- Rear bearing of the small worm that drives each digit of a robot hand. It must also let the fitter set the worm's end play to 0.03 mm.
- Positions along the worm's axis, from its point nearest the worm wheel's axis. The bracket arm that holds the bearing runs from 5.8 to 9.6 mm and is 10.2 mm wide.
- The worm has a 2.46 mm journal here and a 3.8 mm shoulder in front of it. Its thread, 6.6 mm across, is put in through this arm.
- A bevel gear's back face stands at 9.8 mm. It is fitted after the bearing is set.
- A cord passes the inner end when the digit is closed. At 5.8 mm nothing may stand outside a radius of 2.7 mm; from there the limit widens at 45°.
- 185 N along the axis at stall, from the worm's shoulder outward; about 330 rpm unloaded; greased.
- 2,000 a year.

Because the 6.6 mm worm goes in through the arm, the bearing must fill a hole larger than that. I make it a threaded plug, M8 x 0.5. One turn moves it 0.5 mm, so 0.03 mm of end play is about 20 degrees of the spanner, which a fitter can set by feel. Threadlocker on the M8 thread then holds the setting: as the digit closes, the worm's shoulder rubs on the bush in the direction that unscrews it.

Phosphor bronze suits a slow, greased steel journal. The worm's shoulder bears on a ring from 2.5 to 3.8 mm, 6.4 mm² in all: 185 / 6.4 = 29 MPa.

The bush is as long as the arm is thick, 3.8 mm, and so stays 0.2 mm clear of the bevel. Its inner end has a 1.5 mm cone, which keeps the cord off the thread's edge.

Two 1 mm holes in the outer face take a pin spanner; there is no room for a head. Thread and bore are turned in one chucking, so that the journal runs true to the arm.

The part in CadQuery (millimetres):

```python
"""Threaded bush. Carries the worm behind its bevel and sets its end play."""

import cadquery as cq

FINE_D = 8
MIDDLE_ARM = (5.8, 9.6)
JOURNAL_D = 2.5
PEG_D, PEG_R, PEG_DEPTH = 1, 2.6, 1.8  # holes for the pin spanner
BUSH_CONE = 1.5  # on the threaded bush's front; it clears the cord in a full fist

front, back = MIDDLE_ARM

# (radius, z)
THREADED_BUSH = [
    (JOURNAL_D / 2, front),
    (FINE_D / 2 - BUSH_CONE, front),
    (FINE_D / 2, front + BUSH_CONE),
    (FINE_D / 2, back - 0.35),
    (FINE_D / 2 - 0.35, back),
    (JOURNAL_D / 2, back),
]

# a drilled hole, PEG_DEPTH to its shoulder
peg_hole = (
    cq.Workplane("XZ", origin=(PEG_R, 0, back))
    .polyline([(0, 0), (PEG_D / 2, 0), (PEG_D / 2, -PEG_DEPTH), (0, -PEG_DEPTH - 0.6 * PEG_D / 2)])
    .close()
    .revolve(360, (0, 0, 0), (0, 1, 0))
)

bush = (
    cq.Workplane("XZ")
    .polyline(THREADED_BUSH)
    .close()
    .revolve(360, (0, 0, 0), (0, 1, 0))
    .cut(peg_hole)
    .cut(peg_hole.rotate((0, 0, 0), (0, 0, 1), 180))
)

result = bush
```
